A small robot's camera nods on a servo, and this piece connects the two. Datum: the camera board's front face on the lens axis; x back, y right, z up.

- Board: 32 mm wide, z = -19.5 to 14, 1.6 mm thick, with holes for M2 screws at y = ±10, z = 0. On its back, a header occupies z above 8.4. A crystal can stands 8.8 mm high at y = -13.7 to -10.3, z = -14 to -6. Solder joints need 2 mm behind the board.
- The board's left edge is exposed in falls and wants a guard.
- Servo horn: axis along y, 31.5 mm behind and 29.2 mm below the datum, face at y = 22.5. Its single arm points back and 39° down, with 2 mm screws 9 and 20 mm from the axis. The centre screw's head is 4.6 mm.
- Behind the axis, stay within 32 mm of it; a gyroscope is near.

If the camera is blocked, the servo pushes with about 6 N at the lens axis. The picture should stay steady. Two a year.

A steady picture asks for stiffness in a thin strip, so I use 1.2 mm steel S355, three times as stiff as aluminium of that thickness. It is laser-cut, folded twice in opposite directions and blackened.

The bridge runs behind the board on 2 mm spacers. It is 8 mm high, from z = -5 to 3, and so passes between header and crystal with 1 mm to the can. At the left a cheek folds forward past the board's edge, 2.4 mm clear of it, as the guard.

At the right the arm folds back onto the horn's face. It follows the horn past the axis and ends 30 mm from it, its farthest corner at 31 mm. A 6 mm hole frees the centre screw.

The fold at the arm's root is 10 mm high. A blocked camera gives 6 N × 23 mm = 138 N·mm on 2.4 mm³, about 58 MPa, against a yield of 355 MPa.

The model, in CadQuery:

```python
"""Camera bracket. A steel strip: an arm on the tilt horn, a bridge behind the camera board, and a cheek that guards the board's edge."""

import cadquery as cq

FRAME_T = 1
HEAD_T = 1.2
BOARD_T = 1.6
M2_CLEAR = 2.2
TILT = 55
MICRO_WIDTH, MICRO_DOWN = 12, 19.5
HORN_Z = 15
HUB_D = 7.6
HUB_HOLE = 6
TILT_X, TILT_Z = -2.5, FRAME_T + HORN_Z + MICRO_DOWN + MICRO_WIDTH / 2
TILT_LUG_Y = MICRO_DOWN - MICRO_WIDTH / 2
CAMERA_AT = (-44.5, 6, 32.5)
CAMERA_W = 32
CAMERA_SPACER = 2
HOLDER_PITCH = 20
STRIP_W, STRIP_MID, STRIP_SLOPE, STRIP_DROP = 18, -4, 16, 4.5
STRIP_TAIL, STRIP_TAB, STRIP_FLANGE, STRIP_ROOT = 22, 10, 11, 10
STRIP_END = 30  # so that it passes the upper gyroscope by 1.7 when the head looks right and up
BRIDGE_W, BRIDGE_MID = 8, -1
ARM_HORN_HOLES = [(9, 0), (20, 0)]

# camera and tilt horn, both in the head's frame
CAMERA = cq.Location(CAMERA_AT) * cq.Location((0, 0, 0), (0, 1, 0), -TILT)
TILT_ARM = cq.Location((TILT_X, TILT_LUG_Y, TILT_Z)) * cq.Location((0, 0, 0), (0, 1, 0), -STRIP_SLOPE)
TILT_HORN = TILT_ARM * cq.Location(cq.Plane((0, 0, 0), (1, 0, 0), (0, 1, 0)))

x, low = BOARD_T + CAMERA_SPACER + HEAD_T / 2, STRIP_MID - STRIP_W / 2
near, far = -CAMERA_W / 2 - 3, TILT_LUG_Y + HORN_Z + HEAD_T / 2 - CAMERA_AT[1]
horn_face = cq.Plane(CAMERA.inverse * TILT_HORN * cq.Location((0, 0, HORN_Z)))
root = [horn_face.toLocalCoords(cq.Vector(x + 3, 0, z)) for z in (low + STRIP_ROOT, low)]
upper, lower = STRIP_DROP - STRIP_W / 2, STRIP_DROP + STRIP_W / 2
half = HEAD_T / 2

# the cheek, with its slot open at the top
cheek = (
    cq.Workplane("XY", origin=(x, near, low))
    .polyline([(-STRIP_FLANGE, -half), (half, -half), (half, 4.6), (-half, 4.6), (-half, half), (-STRIP_FLANGE, half)])
    .close()
    .extrude(STRIP_W)
    .edges(cq.selectors.NearestToPointSelector((x - half, near + half, low + STRIP_W / 2)))
    .fillet(HEAD_T)
    .edges("|Z and >X and <Y")
    .fillet(2 * HEAD_T)
    .edges("|Y and <X")
    .fillet(2)
)
slot = (
    cq.Workplane("XZ", origin=(x - 6, near, low + STRIP_W))
    .slot2D(12, 4.4, 90)
    .extrude(HEAD_T, both=True)
)

# the bridge passes between header and crystal
top, bottom = BRIDGE_MID + BRIDGE_W / 2, BRIDGE_MID - BRIDGE_W / 2
bridge = (
    cq.Workplane("YZ", origin=(x, 0, 0))
    .polyline([(near + 2, top), (near + 2, bottom), (far - 14, bottom), (far - 8, low),
               (far - 3, low), (far - 3, low + STRIP_ROOT), (far - 9, top)])
    .close()
    .pushPoints([(-HOLDER_PITCH / 2, 0), (HOLDER_PITCH / 2, 0)])
    .circle(M2_CLEAR / 2)
    .extrude(HEAD_T / 2, both=True)
)

# the bend from the bridge to the arm
bend = (
    cq.Workplane("XY", origin=(x, far, low))
    .polyline([(-half, -4), (half, -4), (half, -half), (3, -half), (3, half), (-half, half)])
    .close()
    .extrude(STRIP_ROOT)
    .edges(cq.selectors.NearestToPointSelector((x + half, far - half, low + STRIP_ROOT / 2)))
    .fillet(HEAD_T)
    .edges("|Z and <X and >Y")
    .fillet(2 * HEAD_T)
)

# the arm on the tilt horn
tab = (
    cq.Workplane(horn_face)
    .center(STRIP_END - STRIP_TAB, STRIP_DROP)
    .rect(2 * STRIP_TAB, STRIP_TAB)
    .extrude(HEAD_T)
    .edges("|Y")
    .fillet(1.5)
)
holes = (
    cq.Workplane(horn_face)
    .circle(HUB_HOLE / 2)
    .pushPoints(ARM_HORN_HOLES)
    .circle(M2_CLEAR / 2)
    .extrude(HEAD_T)
)
arm = (
    cq.Workplane(horn_face)
    .polyline([(root[0].x, root[0].y), (-HUB_D, upper), (STRIP_TAIL, upper), (STRIP_TAIL + 2, STRIP_DROP - STRIP_TAB / 2),
               (STRIP_TAIL + 2, STRIP_DROP + STRIP_TAB / 2), (STRIP_TAIL, lower), (-HUB_D, lower), (root[1].x, root[1].y)])
    .close()
    .extrude(HEAD_T)
    .union(tab)
    .cut(holes)
)

result = cheek.cut(slot).union(bridge).union(bend).union(arm)
```
